We need the rubber track for an indoor robot of up to 1.8 kg. It runs round two wheels of radius 21.5, whose axles are fixed 76 apart and 25 above the floor; there is no tensioner.

The front wheel is 42 wide, the driven one 36, and each has 12 pockets round the belt's middle. A pocket is 8.6 wide, at least 2.9 deep, and 4.4 long round the rim at its narrow end. They must both drive the belt and keep it in line when the robot turns on the spot. Between the wheels, rollers bear on the lower run and leave a 9.2 gap at the middle. Covers stand at radius 27 round each axle and 23.5 either side of the middle. On the outer side a plate stands nearer, 22.5 from the middle, beside the wheels and the upper run. The wheels have 0.3 of play each way along their axles.

The peak pull is 13 N. Floors are wood, tile and short carpet, and it must not slip on them. Two per robot make 60,000 a year.

With fixed axles the belt must supply its own tension. I press it in natural rubber as an endless loop, so there is no joint to fail. It is moulded for axles 73.6 apart; fitting it stretches it by 4.8 mm, just under 1.7%.

The band is 43 wide and 2.2 thick. Round the wheels its mid-line has radius 22.6, which puts the pockets 11.83 apart. The fitted mid-line is 294 long, so 25 lugs come at 11.76. With 24 they would be 12.25 apart and climb out of the pockets.

The lugs are 8 wide, 2.3 high and 3.7 long at the root. They enter the pockets freely, pass between the rollers, and their sides keep the belt in line.

Outside, 36 cross ribs bring the total to 3.5, which fills the 25 mm from axle to floor and leaves 2 to the covers. The band's edge has only 1 to the outer plate; the wheels' play of 0.3 and the lugs' 0.3 in their pockets leave 0.4 of it. The mould parts along the middle of the width.

The part in FreeCAD (millimetres):

```python
"""Track belt, as moulded. The origin lies midway between the axles, at their height and in the middle of the width; x points to the rear, y up."""

import math
import FreeCAD as App
import Part
from FreeCAD import Vector

BELT_WIDTH = 43
STRETCH = 1.2
WHEEL_Y, WHEEL_Z = 38, 25
DRUM_R = 21.5
BAND, RIBS, RIB_WIDTH = 2.2, 36, 4
LUGS = 25
LUG_WIDTH = 8
LUG_HEIGHT = 2.3


def polar(radius, degrees):
    return radius * math.cos(math.radians(degrees)), radius * math.sin(math.radians(degrees))


def prism(corners, width):
    """A straight-sided profile (x, y), extruded to a width centred on the XY plane."""
    points = [Vector(x, y, -width / 2) for x, y in corners]
    return Part.Face(Part.makePolygon(points + points[:1])).extrude(Vector(0, 0, width))


def slot(length, radius):
    """A round-ended block across the belt's width. length: between the centres of its ends."""
    x, z = length / 2, -BELT_WIDTH / 2
    edges = [
        Part.LineSegment(Vector(-x, -radius, z), Vector(x, -radius, z)).toShape(),
        Part.Arc(Vector(x, -radius, z), Vector(x + radius, 0, z), Vector(x, radius, z)).toShape(),
        Part.LineSegment(Vector(x, radius, z), Vector(-x, radius, z)).toShape(),
        Part.Arc(Vector(-x, radius, z), Vector(-x - radius, 0, z), Vector(-x, -radius, z)).toShape(),
    ]
    return Part.Face(Part.Wire(edges)).extrude(Vector(0, 0, BELT_WIDTH))


def round_belt(share, straight):
    """A place on the belt's inner face, with x pointing outward. share: of the way round, from the rear; straight: one run's share."""
    arc = 0.5 - straight
    half, share = divmod((share + arc / 2) % 1, 0.5)
    angle = min(share / arc, 1) * 180 - 90
    u, v = polar(DRUM_R, angle)
    u += (WHEEL_Y - STRETCH) * (1 - 2 * max(share - arc, 0) / straight)
    axis = Vector(0, 0, 1)
    return App.Placement(Vector(0, 0, 0), App.Rotation(axis, 180 * half)) * App.Placement(Vector(u, v, 0), App.Rotation(axis, angle))


rib, run = WHEEL_Z - DRUM_R, 2 * (WHEEL_Y - STRETCH)
belt = slot(run, DRUM_R + BAND).cut(slot(run, DRUM_R))

bar = prism(((1, -RIB_WIDTH / 2 - 0.6), (rib, -RIB_WIDTH / 2 + 0.3), (rib, RIB_WIDTH / 2 - 0.3), (1, RIB_WIDTH / 2 + 0.6)), BELT_WIDTH)
bar = bar.makeFillet(0.5, [e for e in bar.Edges if abs(e.CenterOfMass.x - rib) < 1e-4 and abs(e.Length - BELT_WIDTH) < 1e-4])
straight = run / (2 * run + 2 * math.pi * WHEEL_Z)
belt = belt.multiFuse([bar.transformed(round_belt(k / RIBS, straight).toMatrix()) for k in range(RIBS)]).removeSplitter()

# lugs, at one pitch along the middle of the band, which keeps its length as it bends
lug = prism(((1, -2.2), (1, 2.2), (-LUG_HEIGHT, 1.1), (-LUG_HEIGHT, -1.1)), LUG_WIDTH)
straight = run / (2 * run + 2 * math.pi * (DRUM_R + BAND / 2))
belt = belt.multiFuse([lug.transformed(round_belt(k / LUGS, straight).toMatrix()) for k in range(LUGS)]).removeSplitter()

result = belt
Part.show(result)
```
